Behind an X-ray ring sit two drives, one at each side. You cover the +y side; another housing covers the rest, from the middle plane y = 0 on.

Origin on the ring's axis, z forward, x down. The ring's rear wall lies at z = -200, 7 mm thick, radius 454 mm. Below, it widens into an ear with corners at (250, 352), (503, 286), (503, 199), (475, 199) and (475, 0). It has M4 threads at (400, 212), (266, 338) and (462, 32). An M3 thread in the edge of this ear, at (326, 332), holds the housing's side. In front of z = -157 a ring of 468 mm radius turns. A flat plate closes the front at z = -148. Between wall and plate the drive's belt runs to the ring, round a 66 mm pulley at (460, 242) and an 80 mm roller at (392, 277); at y = 192 it reaches out to x = 479.

The gearmotor's box is a 60 mm cube at (460, 242), reaching back to z = -260; its motor runs 180 mm from there toward (294, 312). Plugs and cable bends need another 25 mm behind. A 5 mm cable leaves toward the axis at y = 50, z = -220.

The bore of 770 mm stays clear. A couch support passes through the middle: behind z = -240, stay beyond y = 188. Six a year, wiped daily.

Only the motor needs depth, so the housing has two levels. A deep ear encloses the gearmotor back to z = -297, which leaves 34 mm behind it for plugs and cables. Its inner side stands at y = 192, clear of the couch support. From there to the middle plane a lower part, back to z = -240, covers cables and electronics behind the rear wall, and the running belt in front of it.

The ear's outer wall slants along the motor, because a square box would stick out further beside the patient. The inner side follows the bore at a radius of 386 mm.

It is sintered PA12 with 3 mm walls, painted. The steps that clear the rear wall and the turning ring, and the bosses inside, come without tooling.

Three M4 screws go in from behind, with their heads sunk in long bosses, and one M3 screw holds the slanted side. Its countersink starts 11.5 mm from the rear wall's edge, because the slanted face lies at 11.6 mm: from 12 mm, the head would stand 0.2 mm proud where the cloth passes. So it lies 0.3 mm under the face. A 14 mm hole lets the cable out toward the axis. At the middle plane the edge stops 0.5 mm short, for half of the seam.

The part in CadQuery (millimetres):

```python
"""Far ring housing. Covers the ring's drive and belt on the +y side."""

import math
import cadquery as cq

GLUE_LINE = 0.1
SUNK_HEAD, SUNK_UNDER, SINK_OVER = 2.24, 0.2, 2.5  # ISO 10642: the head in diameters, how far it lies under the face, and the cone's height over it
SEAM = 1
SEAM_DEEP = 0.8
PRINT_WALL = 3
RING_BORE = 385
RING_OUT = 468
RING_WIDE = 200
REAR_R = 454
REAR_T = 7
SOURCE_Z = (-157, -92)
REAR_FACE = REAR_T - RING_WIDE
EAR_PLATE, EAR_POST = [(250, 352), (503, 286)], 45
HOUSING_SCREWS = [(400, 212), (266, 338), (462, 32)]
EAR_EDGE, EAR_BOSS = cq.Vector(*EAR_PLATE[1]) - cq.Vector(*EAR_PLATE[0]), 11.5  # the countersink starts just under the slanted face, which lies at 11.56
EAR_SCREW = cq.Plane(
    (EAR_PLATE[0][0] + 0.3 * EAR_EDGE.x, EAR_PLATE[0][1] + 0.3 * EAR_EDGE.y, REAR_FACE - REAR_T / 2),
    (0, 0, 1),
    (-EAR_EDGE.y, EAR_EDGE.x, 0),
)
EAR, EAR_Z, WAIST, WAIST_Z = [(238, 368), (511, 294), (511, 192), (238, 192)], (-297, REAR_FACE + EAR_POST), 489, -240
EAR_SEAM, EAR_LAND = 313, 1.5  # the slanted wall meets the ring with this land
EAR_SLANT = (EAR[1][0] - EAR[0][0], EAR[1][1] - EAR[0][1], 0)
EAR_STEPS = [(REAR_R + 1, -RING_WIDE - 0.01), (RING_OUT + 2, SOURCE_Z[0] - 1)]  # (r, z): room for the rear carrier and for the source ring
SLIDE_CABLE = (370, 50)

t = PRINT_WALL
flank = cq.Plane((0, 0, 0), EAR_SLANT, (0, 0, 1)).toLocalCoords(cq.Vector(*EAR[0], 0)).y


def block(x0, x1, y0, y1, z0, z1):
    return cq.Workplane("XY").box(x1 - x0, y1 - y0, z1 - z0, centered=False).translate((x0, y0, z0))


def hull(inset, past):
    ear = cq.Workplane("XY", origin=(0, 0, EAR_Z[0] + inset)).polyline(EAR).close()
    if inset:
        ear = ear.offset2D(-inset)
    ear = ear.extrude(EAR_Z[1] + past - EAR_Z[0] - inset)
    ear = ear.edges("|Z").edges(">Y").fillet(6 - inset)
    ear = ear.edges("|Z").edges(">X").edges(">Y").fillet(12 - inset)
    ear = ear.edges("|Z").edges(">X").edges("<Y").fillet(6 - inset)
    waist = block(300, WAIST - inset, SEAM / 2 - past, 230, WAIST_Z + inset, EAR_Z[1] + past)
    ring = cq.Workplane("XY", origin=(0, 0, -400)).circle(RING_BORE + 1 + inset).extrude(400)
    return ear.union(waist).cut(ring)


housing = (
    hull(0, 0)
    .cut(block(EAR_SEAM - SEAM / 2, EAR_SEAM + SEAM / 2, EAR[2][1], 400, -400, 0))
    .union(hull(SEAM_DEEP, 0))
    .cut(hull(t, 5))
)

# the ear's screw, countersunk in the slanted wall
housing = housing.union(
    cq.Workplane(EAR_SCREW).workplane(offset=GLUE_LINE).circle(4).extrude(EAR_BOSS - 1 - GLUE_LINE)
)
sink_diameter = SUNK_HEAD * 3 + 2 * SUNK_UNDER
housing = housing.copyWorkplane(
    cq.Workplane(EAR_SCREW).workplane(offset=EAR_BOSS + SINK_OVER)
).cskHole(3.4, sink_diameter + 2 * SINK_OVER, 90, depth=SINK_OVER + EAR_BOSS + 1.5)

backs = [EAR_Z[0] if y > EAR[2][1] else WAIST_Z for x, y in HOUSING_SCREWS]
for (x, y), back in zip(HOUSING_SCREWS, backs):
    housing = housing.union(
        cq.Workplane("XY", origin=(x, y, back + 1)).circle(8).extrude(-RING_WIDE - back - 1)
    )

for r, z in EAR_STEPS:
    housing = housing.cut(cq.Workplane("XY", origin=(0, 0, z)).circle(r).extrude(-z))
    housing = housing.cut(
        cq.Workplane(cq.Plane((0, 0, z), EAR_SLANT, (0, 0, 1)))
        .moveTo(0, flank - t)
        .rect(math.sqrt(r**2 - (flank - EAR_LAND) ** 2), t + 1, centered=False)
        .extrude(-z)
    )

for (x, y), back in zip(HOUSING_SCREWS, backs):
    deep = -RING_WIDE - back
    housing = housing.copyWorkplane(
        cq.Workplane(cq.Plane((x, y, back), (1, 0, 0), (0, 0, -1)))
    ).cboreHole(4.5, 10, deep - 6, depth=deep + 1.5)

# the slide's cable
housing = housing.cut(
    cq.Workplane("YZ", origin=(SLIDE_CABLE[0], SLIDE_CABLE[1], -220)).circle(7).extrude(400 - SLIDE_CABLE[0])
)

result = housing
```
